Second of three compound gears in a small wheel drive, greased and closed. It takes its motion from a 12-tooth pinion and passes it to a 34-tooth gear, both of acetal, module 0.6, 20 degrees, each 13.8 mm from this gear's axis. The pinion's profile shift is +0.3 and the gear's is −0.3. Each stage must reduce by 34:12.

The gear turns on a fixed 2 mm steel pin, between two faces 7.1 mm apart. Measured from this gear's lower end, the driving pinion spans −0.4 to 3.4 mm and the driven gear 3.4 to 6.4 mm. The driven gear overlaps this one's large end. So does the 34-tooth gear that is in one piece with the driving pinion: it lies under the flat face, from −3.4 to −0.4 mm. Each of the three gears can shift 0.15 mm either way along its pin.

At the wheel's peak of 0.25 N m, the teeth carry 3.1 N on the input and 8.7 N on the output. Speed is about 710 rpm. Quantity: 120,000 a year, two in each robot.

Both neighbours are acetal, and acetal wears against itself, so this gear is PA6. At 120,000 a year it is moulded, with both sets of teeth in one half of the tool, which keeps them true to each other. The gate is on the flat face, 4 mm from the axis. On a plain face, a stub more than 0.1 mm high could rub on the gear below, so the gate lies in a dimple 1.5 mm wide and 0.3 mm deep.

The ratio fixes 34 teeth in and 12 out. Twelve teeth would be undercut, as a 20-degree tooth needs a shift of 1 − 12/17 = 0.29. The pinion therefore gets +0.3 and the large gear −0.3, which keeps the 13.8 mm centres.

The large gear is 3 mm wide and lies 0.4 mm from each gear that overlaps it, or 0.1 mm when the two have shifted toward each other. The pinion runs on to 6.8 mm, which leaves 0.3 mm of end play. Its bore is 2.1 mm on the 2 mm pin, with a chamfer at the end that meets the pin first. Between bore and tooth root 2 mm of nylon remains.

CAD program (CadQuery, mm):

```python
"""Middle gear."""

import math
import cadquery as cq

PINION_TEETH, SHIFT, BACKLASH = 12, 0.3, 0.1
WHEEL_MODULE, WHEEL_TEETH = 0.6, 34  # four stages, 64.4 to 1
GEAR_W = 3
GEAR_STEP = 3.4
GEAR_PIN = 2
GATE_AT, GATE_DIMPLE = (4, 0), (1.5, 0.3)  # width and depth
LEAD_IN = 0.3


def polar(r, angle):
    return r * math.cos(math.radians(angle)), r * math.sin(math.radians(angle))


def teeth(module, count, shift, tip=1.0):
    """Involute spur teeth of 20 degrees, the first on +x."""
    pitch, pressure = module * count / 2, math.radians(20)
    base, root, top = pitch * math.cos(pressure), pitch + module * (shift - 1.25), pitch + module * (shift + tip)
    involute = lambda a: math.tan(a) - a
    thick = module * (math.pi / 2 + 2 * shift * math.tan(pressure)) - BACKLASH / 2
    half = lambda r: math.degrees(thick / 2 / pitch + involute(pressure) - involute(math.acos(min(base / r, 1))))
    radii = [root + (top - root) * k / 5 for k in range(6)]
    outline = cq.Workplane("XY").moveTo(*polar(root, -half(root)))
    for k in range(count):
        middle = 360 * k / count
        rise = [polar(r, middle - half(r)) for r in radii]
        fall = [polar(r, middle + half(r)) for r in reversed(radii)]
        if k:
            outline = outline.lineTo(*rise[0])
        outline = (
            outline.spline(rise[1:], includeCurrent=True)
            .lineTo(*fall[0])
            .spline(fall[1:], includeCurrent=True)
        )
    return outline.close()


def make_cluster(module, count, width, length):
    wheel = teeth(module, count, -SHIFT).extrude(width)
    pinion = teeth(module, PINION_TEETH, SHIFT, 0.9).extrude(length)
    bore = GEAR_PIN + 0.1
    return (
        wheel.union(pinion)
        .faces(">Z")
        .workplane(origin=(0, 0, 0))
        .cskHole(bore, bore + 2 * LEAD_IN, 90)  # at the end that meets the pin
    )


def make_middle_gear():
    wide, deep = GATE_DIMPLE
    dimple = cq.Workplane("XY").pushPoints([GATE_AT]).circle(wide / 2).extrude(deep)
    gear = make_cluster(WHEEL_MODULE, WHEEL_TEETH, GEAR_W, 2 * GEAR_STEP)
    return gear.cut(dimple)  # keeps the gate's stub off the gear below


result = make_middle_gear()
```
